Two towel arms swing on this upright axle, one at each end. Heights are from its middle, the same up and down.

- Hub: a 10 mm bore, up to 13.75 mm. The axle must be fixed in it.
- Bush in each arm: 10 mm bore, from 14.85 to 29.85 mm.
- Thrust washer: from 30.35 to 31.55 mm, with a 10.1 mm hole that has a flat 4.05 mm from the axis. It must not turn, and the springs on it must not touch the axle.
- Spring screw: M6 x 10, underside of head at 34.16 mm, pulling about 400 N.
- Load: 50 N down at an arm's tip, 393 mm from the axis.
- Damp, not seen.
- Yearly need: 20,000.

Bending decides the material. The tip load gives 19.7 N m at the hub's face, and over 98 mm³ that is 201 MPa. Quenched and tempered 420 stainless bar carries it and resists damp. The drilled holes end about 17 mm from the middle, so the pin is still solid at that face.

It is 62.5 mm long. Each end stops 0.9 mm into the washer, 0.3 mm below its top, so the springs press on the washer alone. A flat 4 mm from the axis, 1.5 mm long, keys the washer.

A knurled band 10 mm long in the middle grips the hub. The journals beside it are ground to 9.98 mm, so they slip through the bore before the knurl bites. The M6 threads are 9.5 mm deep; the screw uses 7.1 mm and has room to be turned in further.

The model, in FreeCAD:

```python
"""Pivot pin."""

from math import radians, tan
import FreeCAD as App
import Part
from FreeCAD import Vector

HUB_H = 27.5
SLIDE_T = 1  # a plastic ring between the hub and each arm
KNUCKLE_Z, KNUCKLE_H = HUB_H / 2 + SLIDE_T, 21
PIN_D, PIN_PLAY, PIN_LEAD = 10, 0.02, 0.3  # journals 10 f7
KNURL_D, KNURL_L = 10.08, 10  # drawn plain; the teeth stand to about 10.3
FLAT_AT = 4
FLAT_L = 1.5
KEY_L = 0.9
WELL_H = 5.4
SCREW_D = 6
TAP_L, TAP_DRILL_D, TAP_DRILL_L = 9.5, 5, 12.5
THRUST_Z = KNUCKLE_Z + KNUCKLE_H - WELL_H
PIN_END = THRUST_Z + KEY_L


def drill_point(d):
    return d / 2 / tan(radians(59))


knurl, journal = KNURL_D / 2, (PIN_D - PIN_PLAY) / 2
flat = Part.makeBox(PIN_D, PIN_D, FLAT_L, Vector(-PIN_D / 2, FLAT_AT, PIN_END - FLAT_L))
profile = [
    (0, 0), (knurl, 0), (knurl, KNURL_L / 2), (journal, KNURL_L / 2),
    (journal, PIN_END - PIN_LEAD), (journal - PIN_LEAD, PIN_END),
    (SCREW_D / 2, PIN_END), (SCREW_D / 2, PIN_END - TAP_L), (TAP_DRILL_D / 2, PIN_END - TAP_L),
    (TAP_DRILL_D / 2, PIN_END - TAP_DRILL_L),
    (0, PIN_END - TAP_DRILL_L - drill_point(TAP_DRILL_D)),
]
outline = Part.makePolygon([Vector(x, 0, z) for x, z in profile + profile[:1]])
half = Part.Face(outline).revolve(Vector(0, 0, 0), Vector(0, 0, 1), 360).cut(flat)
pin = half.fuse(half.mirror(Vector(0, 0, 0), Vector(0, 0, 1)))

result = pin
Part.show(result)
```
